A tension spring holds two robot rods together. At each end its hook hangs on a small cross-piece between two steel side plates, which also sets the distance between those plates.

What the cross-piece has to do:

- Keep the inner faces of the plates 18.6 mm apart. Each plate is 2 mm thick and has a 3.2 mm hole, in line with the other.
- Hold the hook, of 1.6 mm round wire and 8.8 mm across inside, midway between the plates within about 0.2 mm.
- Carry about 63 N from the hook, steady, for the life of the robot.
- Stay joined to both plates for good: a loose piece would fall on packed goods.
- Leave the rod's fitting clear. Its surface is 9 mm from the cross-piece's centre line on the side away from the spring, and 4.8 mm when the rod leans 40°.
- Resist damp wiping without paint.

The yearly need is 1,600.

Because the joint is permanent, I rivet it: a stepped pin whose ends are spread over the plates, with no thread to shake loose.

The middle is 5 mm across and 18.6 mm long. Its shoulders set the plates' distance. The ends are 3 mm, pass through the 3.2 mm holes and are closed to heads of 4.5 mm, 0.8 mm high.

A groove 2 mm wide and 4 mm across at its floor keeps the 1.6 mm hook in the middle. That is also the weakest section. Between plate centres 20.6 mm apart, 63 N bends it with 63 × 20.6 / 4 = 324 N mm, and over 6.3 mm³ this is 52 MPa, low for 304. The hook is wider than the pin: its outside has a radius of 6 mm, about a point 2.4 mm from the pin's centre toward the spring. At full lean it therefore takes 6 − 2.4 × cos 40° = 4.2 mm of the 4.8 mm left, and clears the fitting by 0.6 mm.

Stainless 304 needs no coating and is soft enough to rivet. The ends and groove are turned on bright bar.

The part in CadQuery (millimetres):

```python
"""Anchor pin. Both ends are riveted over the plates."""

import cadquery as cq

SLEEVE_D = 18
ANCHOR_T = 2
ANCHOR_PLAY = 0.3
ANCHOR_GAP = SLEEVE_D + 2 * ANCHOR_PLAY
PIN_D = 5
PIN_END_D = 3
PIN_GROOVE_D = 4
PIN_GROOVE_W = 2
RIVET_D = 4.5
RIVET_T = 0.8


def ring(bore, outside, low, high):
    return (
        cq.Workplane("XY", origin=(0, 0, low))
        .circle(outside / 2)
        .circle(bore / 2)
        .extrude(high - low)
    )


head_d = RIVET_D
head_t = RIVET_T

heads = (
    cq.Workplane("XY")
    .pushPoints([(0, 0, way * (ANCHOR_GAP / 2 + ANCHOR_T + head_t / 2)) for way in (-1, 1)])
    .cylinder(head_t, head_d / 2)
)

pin = (
    cq.Workplane("XY")
    .cylinder(ANCHOR_GAP + 2 * ANCHOR_T, PIN_END_D / 2)
    .union(cq.Workplane("XY").cylinder(ANCHOR_GAP, PIN_D / 2))
    .union(heads)
    .cut(ring(PIN_GROOVE_D, 2 * PIN_D, -PIN_GROOVE_W / 2, PIN_GROOVE_W / 2))
)

result = pin
```
